- 200 a year are needed of this stub axle, on which a two-wheeled track bogie rocks ±12° beside the hull of an outdoor robot.
- Datum: the hull's outer face, with distances measured outward.
- Hull plate: 20 mm thick, with a 25 mm bore 10 mm deep in its outer face and a 9 mm hole on through.
- Bogie: 20 mm thick, from 59 to 79 mm. Its plain bush has a 16 mm bore, from 60 to 75 mm.
- A washer 24 mm across, for M8, keeps the bogie on.
- Load: 1.9 kN upward at 69 mm. That is half of a 127 kg robot on one bogie, with a shock factor of 3.
- Mud, water and grit. The bogie must come off without opening the hull.

The load acts 69 mm out from the plate, so the foot matters most: 1.9 kN × 69 mm = 131 N m. A 38 mm collar is drawn against the plate by one M8 screw from inside. At about 12 kN of preload it takes 12 kN × 19 mm = 228 N m to tip the pivot over the collar's edge. A 24.95 mm spigot, 9.5 mm long, takes the shear and doesn't bottom in its bore.

The shank is 25 mm thick and flares into the collar. Where the flare begins, 1.9 kN × 60 mm gives about 74 MPa. It steps down to a 15.95 mm journal, and the step locates the bogie. The journal is 20.4 mm long, so the washer clamps on its end and leaves the bogie 0.4 mm of play.

It is turned from tempered stainless 420, which resists both rust and wear in the bush. Both ends have M8 threads 14 mm deep, so with belt and damper undone, the bogie slides off the pivot once the outer screw is out.

The model, in CadQuery:

```python
"""Bogie pivot. z points outward from the step that locates the bogie, 59 mm outside the hull's outer face."""

import cadquery as cq

PITCH = {3: 0.5, 4: 0.7, 5: 0.8, 6: 1, 8: 1.25, 10: 1.5, 12: 1.75, 16: 2}
PLAY = 0.05
LEAD_IN = 0.5
HULL_IN = 96
SIDE_T = 20
HULL_OUT = HULL_IN + SIDE_T
TRACK_Y = 185
STUB_SEAT = 10
COLLAR_D = 38
COLLAR_T = 5
BOGIE_T = 17
BOGIE_PLATE_T = 3
PIVOT_D = 25
JOURNAL_D = 16
BOGIE_IN = TRACK_Y - (BOGIE_T + BOGIE_PLATE_T) / 2


def tapped(size, start, end):
    """Blind threads, with the tap drill three pitches deeper."""
    drill = 3 * PITCH[size] * (1 if end > start else -1)
    thread = cq.Workplane("XY", origin=(0, 0, start)).circle(size / 2).extrude(end - start)
    tip = cq.Workplane("XY", origin=(0, 0, end)).circle((size - PITCH[size]) / 2).extrude(drill)
    return thread.union(tip)


def turned(*profile):
    """Revolves a profile of (diameter, z) about z."""
    return cq.Workplane("XZ").polyline([(d / 2, z) for d, z in profile]).close().revolve(360, (0, 0, 0), (0, 1, 0))


def lead_in(d, z, way):
    """Profile points of a chamfered shaft end at z; way is 1 where the diameter begins and -1 where it ends."""
    return [(d - 2 * LEAD_IN, z), (d, z + way * LEAD_IN)][::way]


def stub_foot(spigot, root, shank):
    """Profile points of a spigot and of the collar that is drawn against the side plate"""
    face = root + STUB_SEAT - LEAD_IN
    return [(0, root), *lead_in(spigot - PLAY, root, 1), (spigot - PLAY, face), (COLLAR_D, face), (COLLAR_D, face + COLLAR_T), (shank + 4, face + COLLAR_T), (shank, face + COLLAR_T + 4)]


root, end = HULL_OUT - STUB_SEAT + LEAD_IN - BOGIE_IN, BOGIE_T + BOGIE_PLATE_T + 0.4

result = (
    turned(*stub_foot(PIVOT_D, root, PIVOT_D), *lead_in(PIVOT_D, 0, -1), (JOURNAL_D - PLAY, 0), *lead_in(JOURNAL_D - PLAY, end, -1), (0, end))
    .cut(tapped(8, root, root + 14))
    .cut(tapped(8, end, end - 14))
)
```
